The frame of a small rubber track is extended rearward by this member, which carries the last road wheel and backs the belt's tensioner.

- Datum: the rear face of a steel plate, 80 mm wide and 40 mm high, at the end of the main beam. The member's axis passes through the plate's middle.
- A second plate, 40 mm square, starts 115.7 mm behind the datum. An M16 tensioning screw passes through its centre and reaches up to 27 mm forward of it.
- A 6.35 mm upright web meets the member from below, on its centreline, 20 mm under the axis.
- At the wheel, a 3 mm gusset on each side of the web meets the member's underside and reaches past its lower corner.
- The arm that the tensioning screw pushes is 9.5 mm thick. It slides along the web's outer side, 0.5 mm below the member, and reaches up to 28 mm forward of the second plate.
- The wheel stands 84 mm behind the datum, and the ground is 188 mm below the axis.
- Loads: 1.3 kN upward at the wheel, 0.8 kN sideways at the ground, 2.5 kN forward from the screw.
- Slurry and hosing. 200 a year.

The side force at the ground twists this member, and the tensioning screw needs room inside it. Both call for a closed tube. I use 40 × 40 × 2 mm S235, sawn square to 115.7 mm and welded between the two plates, to the web and to the gussets. On the web's outer side the weld stops at the gusset: behind it the sliding arm leaves only 0.5 mm. The arm also passes under the joint with the second plate, so that weld is ground flush on the underside.

Its flat underside meets the web 20 mm below the axis, and its 36 mm bore leaves the M16 screw free. Water that gets in past the screw would stay in a plain tube, so the underside has two drain holes of 8 mm, 12 mm from the rear end and 12 mm to each side of the centreline. The one on the web's inner side drains freely, while the sliding arm partly covers the other. With a hole on each side, the same tube serves the left and the right track. The holes lie behind the wheel, where the tube carries only the screw's thrust.

Ignoring the web's help, the wheel's lift gives 1,300 × 84 = 109 N·m. Over a section modulus of about 3,600 mm³ that is 30 MPa. The side force adds 67 N·m of bending, or 19 MPa. Its torque of 150 N·m makes 150,000 / (2 × 38² × 2) = 26 MPa of shear. The gussets lead that torque into the tube's lower corners; the web alone would bend the 2 mm underside. The screw's thrust adds 8 MPa. S235 carries all this easily, so a thicker wall would only add mass.

CAD program (OpenSCAD, mm):

```openscad
// Beam tail. Z runs forward along its axis, from the second plate at z = 0 to the datum at z = 115.65; X points up.

$fn = 96;
eps = 0.01;

T_PLATE = 6.35;
WALL = 2;  // of the square tubes
BEAM_H = 40;
BEAM_REAR = -250;
BEAM_TAIL_REAR = -372;
// drain holes: diameter, from the rear end, and to each side of the centreline
DRAIN_D = 8;
DRAIN_Z = 12;
DRAIN_Y = 12;

length = BEAM_REAR - T_PLATE - BEAM_TAIL_REAR;

module rounded_square(size, r) {
    offset(r = r)
        square(size - 2 * r, center = true);
}

difference() {
    linear_extrude(length)
        rounded_square(BEAM_H, 1.5 * WALL);

    translate([0, 0, -eps])
        linear_extrude(length + 2 * eps)
            rounded_square(BEAM_H - 2 * WALL, 0.5 * WALL);

    // one drain on each side of the web, through the underside only, so that the tube serves either track
    for (y = [-DRAIN_Y, DRAIN_Y])
        translate([-BEAM_H / 2, y, DRAIN_Z])
            rotate([0, 90, 0])
                cylinder(d = DRAIN_D, h = 4 * WALL, center = true);
}
```
